Between the roll joint of a welding robot's forearm and the forked casting that carries its wrist, this part bridges 192 mm and lets a 20 mm torch cable and four 5 mm leads through its middle, where fitters must reach them from both sides. At the rear it meets the joint's output ring, Ø136, with eight M5 threads on Ø124, 18° and 40° to each side of top and bottom; the fixed housing begins 15 behind the ring's face, and a Ø48 cable sleeve must be held 18 ahead of it. The housing's face has a radial groove at the left, 8 wide and 3 deep, from 69 off the axis to the rim, for the key that sets the joint to zero; this part needs the like opposite it. The fork has an Ø80 spigot, 5 high, four M8 threads on Ø116, 29° to each side of top and bottom, and, at the left on Ø116, a slip hole for a 4 mm dowel that is pressed into this part. It bears up to 1,000 N m of bending and 216 N m of twist, every kilogram loads the elbow, and 500 are needed a year.

Low weight and a hollow shape point to aluminium A356, sand-cast lying round one core and machined at both ends and both sides.

The screws decide the form. Both circles lie inside the Ø152 outline, so four flutes along the body make room for their heads and take out metal between the ribs. The M5 screws bear on a 14 mm floor, and 9 mm holes in the front flange let them and their driver in before the fork is fitted. The M8 screws bear on 16 mm and are tightened from the flutes.

The bore is 72, narrowing at the rear to a seat and lip for the cable sleeve. A window of 106 × 40 on each side gives access, with a milled flat for its panel. The remaining section has a modulus of roughly 90,000 mm³, so 1,000 N m means about 11 MPa. The skirt round the output ring ends 1 mm short of the fixed housing.

The model, in CadQuery:

```python
"""Neck. The roll axis is x, pointing forward, with y to the left and z up; the output ring's face lies at x = 333."""

import math
import cadquery as cq


def polar(radius, angle):
    return radius * math.cos(math.radians(angle)), radius * math.sin(math.radians(angle))


FIT, EASY_FIT = 0.03, 0.13  # a pilot is so much under its seat: ground or bored, and large and milled
LEAD_IN = 0.5
PITCH = {3: 0.5, 4: 0.7, 5: 0.8, 6: 1, 8: 1.25, 10: 1.5, 12: 1.75, 16: 2}
CLEAR = {3: 3.4, 4: 4.5, 5: 5.5, 6: 6.6, 8: 9, 10: 11, 12: 13.5}
DRILL_POINT = 140
ZERO_KEY = 8
ZERO_DEPTH = 3
NOSE = 318
DOWEL = (4, 12)
J4_OUTPUT_D = 136
J4_OUTPUT = 333
NECK_SCREWS = [polar(62, side + a) for side in (90, 270) for a in (-40, -18, 18, 40)]
J4_ZERO = (62, 84)
NECK_R, NECK_REAR, NECK_FRONT, NECK_BORE, NECK_FLAT = 76, NOSE + 1, 525, 72, 66
FLUTE_FROM, FLUTE_TO, NECK_SCREW_FACE = 350, 506, 347
FLUTE = [(6, 90), (8, 41), (90, 35), (90, 90)]
PANEL_WINDOW = (390, -20, 496, 20, 19)
PANEL_SCREWS = [(443 - 41, 27), (443 + 41, 27)]
SLEEVE_D = 48
SLEEVE_BORE = 45
SLEEVE_FRONT = 351
FORK_PILOT = 80
FORK_SCREW_FACE = 509
FORK_SCREWS, FORK_DOWEL = [polar(58, side + a) for side in (90, 270) for a in (-29, 29)], 58  # the screws go in from the flutes, the dowel from the front


def drill_tip(d):
    return d / 2 / math.tan(math.radians(DRILL_POINT / 2))


def pocket(x0, z0, x1, z1, r, floor):
    """A cutter with rounded corners, from y = floor out past the neck's left side."""
    return (
        cq.Workplane("XY")
        .box(x1 - x0, NECK_R + 1 - floor, z1 - z0, centered=False)
        .edges("|Y")
        .fillet(r)
        .translate((x0, floor, z0))
    )


def four(tool):
    """The upper left cutter and its mirror images."""
    return tool.mirror("XZ", union=True).mirror("XY", union=True)


def near(x, y, z):
    return cq.selectors.NearestToPointSelector((x, y, z))


# The turned body, as a half section of (x, radius)
seat_r = (J4_OUTPUT_D + EASY_FIT - FIT) / 2
sleeve_r = (SLEEVE_D - 0.09) / 2
pilot_r = FORK_PILOT / 2
outside = [
    (NECK_REAR, NECK_R),
    (FLUTE_FROM - 6, NECK_R),
    (FLUTE_FROM + 6, NECK_R - 3),
    (FLUTE_TO - 4, NECK_R - 3),
    (FLUTE_TO + 8, NECK_R),
    (NECK_FRONT, NECK_R),
]
inside = [
    (NECK_FRONT, pilot_r + LEAD_IN),
    (NECK_FRONT - LEAD_IN, pilot_r),
    (NECK_FRONT - 6, pilot_r),
    (NECK_FRONT - 6, NECK_BORE / 2),
    (SLEEVE_FRONT + 20, NECK_BORE / 2),
    (SLEEVE_FRONT + 3, SLEEVE_BORE / 2 - 1),
    (SLEEVE_FRONT, SLEEVE_BORE / 2 - 1),
    (SLEEVE_FRONT, sleeve_r),
    (J4_OUTPUT + LEAD_IN, sleeve_r),
    (J4_OUTPUT, sleeve_r + LEAD_IN),
    (J4_OUTPUT, seat_r),
    (NECK_REAR + LEAD_IN, seat_r),
    (NECK_REAR, seat_r + LEAD_IN),
]
waist = [x for x, _ in outside[1:-1]]
neck = (
    cq.Workplane("XY")
    .polyline(outside + inside)
    .close()
    .revolve(360, (0, 0), (1, 0))
    .edges("%CIRCLE")
    .filter(lambda e: any(abs(e.Center().x - x) < 0.01 for x in waist))
    .fillet(6)
    .edges("%CIRCLE")
    .filter(lambda e: abs(e.Center().x - (SLEEVE_FRONT + 20)) < 0.01)
    .fillet(10)
)

# One of four flutes, between the ribs and the side boxes; it gives the screws at the rear their room.
flute_length = FLUTE_TO - FLUTE_FROM + 10
flute_ends = (
    cq.Workplane("XY")
    .polyline([(FLUTE_FROM + 1, 0), (FLUTE_TO - 3, 0), (FLUTE_TO + 1, 100), (FLUTE_FROM - 3, 100)])
    .close()
    .extrude(100, both=True)
    .edges(near(FLUTE_FROM + 1, 0, 0))
    .fillet(2)
    .edges(near(FLUTE_TO - 3, 0, 0))
    .fillet(14)
)
flute = (
    cq.Workplane("YZ", origin=(FLUTE_FROM - 6, 0, 0))
    .polyline(FLUTE)
    .close()
    .extrude(flute_length)
    .edges(near(FLUTE_FROM - 6 + flute_length / 2, 8, 41))
    .fillet(22)
    .intersect(flute_ends)
)
neck = neck.cut(four(flute))

# Side windows, panel seats and room for the screw heads
neck = neck.cut(pocket(*PANEL_WINDOW, -NECK_R - 1))
neck = neck.cut(pocket(368, -56, 518, 56, 11, NECK_FLAT).mirror("XZ", union=True))
neck = neck.cut(four(pocket(NECK_SCREW_FACE, 34, NECK_SCREW_FACE + 17, 86, 8.2, 12)))
neck = neck.cut(four(pocket(FORK_SCREW_FACE - 17, 35.5, FORK_SCREW_FACE, 85.5, 8.2, 20)))

# Zero groove in the rear face
groove = (
    cq.Workplane("XY")
    .box(ZERO_DEPTH, J4_ZERO[1] - J4_ZERO[0], ZERO_KEY, centered=False)
    .edges("|X")
    .fillet(ZERO_KEY / 2 - 0.1)
    .translate((NECK_REAR, J4_ZERO[0], -ZERO_KEY / 2))
)
neck = neck.cut(groove)

# Screw holes at the rear, then at the front
neck = neck.cut(
    cq.Workplane("YZ", origin=(J4_OUTPUT, 0, 0))
    .pushPoints(NECK_SCREWS)
    .circle(CLEAR[5] / 2)
    .extrude(NECK_SCREW_FACE + 4 - J4_OUTPUT)
)
neck = neck.cut(
    cq.Workplane("YZ", origin=(FLUTE_TO - 6, 0, 0))
    .pushPoints(FORK_SCREWS + NECK_SCREWS)
    .circle(CLEAR[8] / 2)
    .extrude(NECK_FRONT - FLUTE_TO + 6)
)

# Dowel hole in the front face
dowel_r = DOWEL[0] / 2
neck = neck.cut(
    cq.Workplane("XY", origin=(NECK_FRONT, FORK_DOWEL, 0))
    .polyline([(0, 0), (0, dowel_r), (-8, dowel_r), (-8 - drill_tip(DOWEL[0]), 0)])
    .close()
    .revolve(360, (0, 0), (1, 0))
)

# Tapped M4 holes for the panels
tap_d = 4 - PITCH[4]
tap_depth = 8 + 2 * PITCH[4]
for x, z in PANEL_SCREWS:
    tapped = (
        cq.Workplane("XY", origin=(x, NECK_FLAT, z))
        .polyline([(0, 0), (2, 0), (2, -8), (tap_d / 2, -8), (tap_d / 2, -tap_depth), (0, -tap_depth - drill_tip(tap_d))])
        .close()
        .revolve(360, (0, 0), (0, 1))
    )
    neck = neck.cut(four(tapped))

result = neck
```
